- Outer half of a walking robot's left thigh. It carries the knee drive and one end of the knee axle.
- Datum: the hip axis in the leg's mid-plane; x forward, y outward, z up.
- Knee drive: on the hip axis, 144 across, mounting face at y = 20, motor outward. Pilot 110, 7 long; eight M5 threads on 126.
- Its crank turns between y = 5.5 and 12. With the leg straight, a tooth on it must be stopped at 53 to 62 mm radius, 10 degrees behind vertical.
- Knee axle: 16 mm, at z = -370. The shin's hub, 30 across, reaches y = 21.5; a 0.9 mm thrust washer lies beyond it.
- The shin, 36 wide at the knee, bends back by 135 degrees between the halves. Its lever sweeps 45 mm round the axle. Fully bent, the cup of its upper ankle drive, 86 across, stands at x = -47, z = -306, level with the side wall.
- A 10 mm thick link runs in the mid-plane and leaves forward between z = -280 and -330.
- Inner half: meets this one at y = 0, with M4 threads at (56, -98), (-48, -98), (-15, -250) and 3 mm dowels at (59, -125), (51, -200).
- Peak: 185 N m at the drive; 15.9 kN between hip and knee, shared by both halves.
- Outdoors, in snow; 50 a year.

The half must hold drive and axle 370 mm apart under about 8 kN, and leave its middle free for crank, link and shin. I mill it from 7075 plate, from both faces.

It is 27 deep. Round the drive a 7 mm plate remains, between y = 13 and 20, with the M5 heads sunk inside. Below it the side wall is 8 thick, and down to z = -324, where the shin's lever needs the room, the front stays solid to the mid-plane as a deep member. A slot 7.5 deep lets the link out through it. The back is open, and a window lightens the wall. Below z = -324 a front bevel of 8 mm would take the wall's whole thickness and leave a sharp edge that can cut a hand. It is 7 mm, which leaves a 1 mm land.

At the knee a 40 mm boss rises to y = 29.5. Behind the shin's hub and its washer this leaves 7 mm of bore, 6.6 without the lead-in, so the axle presses with 8,000 / (16 × 6.6) = 76 MPa. Flush with the wall, only 4.1 mm would remain, and 122 MPa.

The stop is a block left standing in the hub's pocket. At 58 mm radius, 185 N m makes 3.2 kN on it, about 58 MPa on the 8.5 × 6.5 mm where tooth and block touch. The block also reaches almost 5 mm in under the end of the drive's pilot. Level with the plate's inner face, at y = 13, it would touch the pilot and could hold the drive off its mounting face. So the 110 bore runs on 0.5 mm into the block, to y = 12.5; the tooth, which ends at y = 12, still meets it in full.

The model, in FreeCAD:

```python
"""Left thigh outer."""

import math

import FreeCAD as App
import Part
from FreeCAD import Vector

THIGH = 370
LEAD_IN = 0.4
CLEARANCE = {2: 2.4, 2.5: 2.9, 3: 3.4, 4: 4.5, 5: 5.5, 6: 6.6, 8: 9}
CAP_HEAD = {2: 3.8, 2.5: 4.5, 3: 5.5, 4: 7, 5: 8.5, 6: 10}  # ISO 4762
SUNK_HEAD = 2.24  # ISO 10642, times the thread
BRACKET = 7
LARGE_OD, LARGE_NOSE = 130 + 14, 106 + 4
LARGE_MOUNT, MOUNT_SCREWS = (126, 5), 8
THIGH_HALF, THIGH_INSIDE, THIGH_BEVELS = 27, 19, (7, 3)  # the front bevel leaves a 1 mm land on the wall's edge
KNEE_FACE = 20  # mounting face of the knee drive
THIGH_REAR, THIGH_FRONT = ((0, 0, 72), (-20, -258, 8)), ((11, -362, 22), (31, -85, 40))
THIGH_OUTLINE = (*THIGH_REAR, (-47, -306, -44), (0, -THIGH, 23), *THIGH_FRONT)
THIGH_WINDOW = ((-21, -120, 7), (11, -216, 6), (28, -121, 7))
THIGH_POSTS, THIGH_DOWELS = ((56, -98), (-48, -98), (-15, -250)), ((59, -125), (51, -200))
KNEE_LEVER_ANGLE = 20
KNEE_NEEDLE = (16, 22, 16)
LINK_SLOT = 5.5
KNEE_HUB, KNEE_BOSS = (30, LINK_SLOT + KNEE_NEEDLE[2]), (40, 29.5)  # across, and y of the face: the shin's hub reaches into the boss of each thigh half
KNEE_STOP_ANGLE = 30  # the crank's tooth lies this far behind its pin, and meets the thigh when the leg is straight
KNEE_STOP_GAP = 0.5  # between the end of the drive's pilot and the block that stops the tooth
Y = Vector(0, 1, 0)


def polar(radius, angle):
    """A vector in the XZ plane."""
    return Vector(radius * math.cos(math.radians(angle)), 0, radius * math.sin(math.radians(angle)))


def circle_of(center, pcd, count):
    return [center + polar(pcd / 2, 360 * k / count) for k in range(count)]


def outline(circles, y):
    """The face inside a band that runs anticlockwise round circles (x, z, radius): a negative radius is a hollow, none a corner."""
    circles = [(Vector(c[0], y, c[1]), c[2] if len(c) > 2 else 0) for c in circles]
    if len(circles) == 1:
        return Part.Face(Part.Wire(Part.Circle(circles[0][0], Y, circles[0][1]).toShape()))
    runs, edges = [], []
    for (p, r), (q, s) in zip(circles, circles[1:] + circles[:1]):
        d = q - p
        angle = math.degrees(math.atan2(d.z, d.x) - math.acos((r - s) / d.Length))
        runs.append((p + polar(r, angle), q + polar(s, angle), angle))
    for k, (p, r) in enumerate(circles):
        (_, start, come), (end, onward, go) = runs[k - 1], runs[k]
        if r:
            sweep_angle = (go - come) % 360 if r > 0 else -((come - go) % 360)
            edges.append(Part.Arc(start, p + polar(r, come + sweep_angle / 2), end).toShape())
        edges.append(Part.LineSegment(end, onward).toShape())
    return Part.Face(Part.Wire(edges))


def slab(start, end, circles):
    """Extrudes an outline along y."""
    return outline(circles, start).extrude(Vector(0, end - start, 0))


def oblong(x0, x1, z0, z1):
    return (x0, z0), (x1, z0), (x1, z1), (x0, z1)


def holes(points, diameter, depth, into):
    return [Part.makeCylinder(diameter / 2, depth, p, into) for p in points]


def bore(point, diameter, depth, into, lead=LEAD_IN):
    """A seat with its lead-in."""
    return holes([point], diameter, depth, into) + [Part.makeCone(diameter / 2 + lead, diameter / 2, lead, point, into)]


def countersunk(points, thread, depth, into):
    heads = [Part.makeCone(SUNK_HEAD * thread / 2, thread / 2, (SUNK_HEAD - 1) * thread / 2, p, into) for p in points]
    return holes(points, CLEARANCE[thread], depth, into) + heads


def counterbored(seats, thread, depth, above, into):
    """Holes for cap screws whose heads bear at seats."""
    return holes(seats, CLEARANCE[thread], depth, into) + holes(seats, CAP_HEAD[thread] + 0.5, above, into * -1)


def bevel(pair, y, size):
    """Takes 45 degrees off the straight edge between two circles of a side outline."""
    (x0, z0, r0), (x1, z1, r1) = pair
    span = math.hypot(x1 - x0, z1 - z0)
    out = polar(1, math.degrees(math.atan2(z1 - z0, x1 - x0) - math.acos((r0 - r1) / span)))
    along = Vector(-out.z, 0, out.x)
    length = span + 18 * size
    middle = Vector((x0 + x1) / 2, y, (z0 + z1) / 2) + out * ((r0 + r1) / 2)
    p = middle - along * (length / 2)
    corners = [p + out * size, p + Y * size, p - out * size, p - Y * size]
    return Part.Face(Part.makePolygon(corners + corners[:1])).extrude(along * length)


def swung(circles, angle):
    turned = []
    for x, z, r in circles:
        p = polar(math.hypot(x, z), angle + math.degrees(math.atan2(z, x)))
        turned.append((p.x, p.z, r))
    return turned


outer, hub = THIGH_HALF, KNEE_FACE - BRACKET
lower = (-80, -400), (60, -400), (60, -324), (36.5, -324), (48, -145, 5)
stop = [(0, 0, 69), *swung(((63, -6, 6), (53.5, 2, -2), (50, 15, -2), (58, 25.5, 6)), 90 - KNEE_LEVER_ANGLE + KNEE_STOP_ANGLE)]

half = slab(0, outer, THIGH_OUTLINE)
half = half.cut(slab(0, hub, [(0, 0, 69), (-50, -84, 5), (*THIGH_POSTS[1], -6), (-80, -104), *lower, (*THIGH_POSTS[0], -6), (62, -85, 5), *stop]))
half = half.cut(slab(0, THIGH_INSIDE, [(-80, -110), *lower]))
half = half.fuse(slab(0, THIGH_INSIDE, [(*THIGH_POSTS[2], 6)])).removeSplitter()
half = half.cut(slab(0, LINK_SLOT + 2, oblong(20, 60, -330, -280)))  # the link comes out here
half = half.cut(slab(0, outer, THIGH_WINDOW))
half = half.cut(bevel(THIGH_FRONT, outer, THIGH_BEVELS[0]))
half = half.cut(bevel(THIGH_REAR, outer, THIGH_BEVELS[1]))
half = half.cut(slab(KNEE_FACE, outer, [(0, 0, LARGE_OD / 2 + 0.5)]))
half = half.cut(slab(KNEE_FACE, outer, oblong(-90, 90, -44, 0)))
half = half.fuse(slab(outer, KNEE_BOSS[1], [(0, -THIGH, KNEE_BOSS[0] / 2)])).removeSplitter()
half = half.cut(slab(0, KNEE_HUB[1] + 1, [(0, -THIGH, KNEE_HUB[0] / 2 + 0.5)]))

cuts = bore(Vector(0, KNEE_BOSS[1], -THIGH), KNEE_NEEDLE[0], THIGH_HALF, Y * -1)
cuts += holes([Vector(x, 0, z) for x, z in THIGH_DOWELS], 3, 7.5, Y)
# Pilot bore and screw holes in the bracket that carries the knee drive
cuts += bore(Vector(0, KNEE_FACE, 0), LARGE_NOSE, BRACKET + KNEE_STOP_GAP, Y * -1)
cuts += countersunk(circle_of(Vector(0, hub, 0), LARGE_MOUNT[0], MOUNT_SCREWS), LARGE_MOUNT[1], BRACKET, Y)
cuts += counterbored([Vector(x, THIGH_HALF - 5, z) for x, z in THIGH_POSTS], 4, THIGH_HALF, 5, Y * -1)
for tool in cuts:
    half = half.cut(tool)

result = half.removeSplitter()
Part.show(result)
```
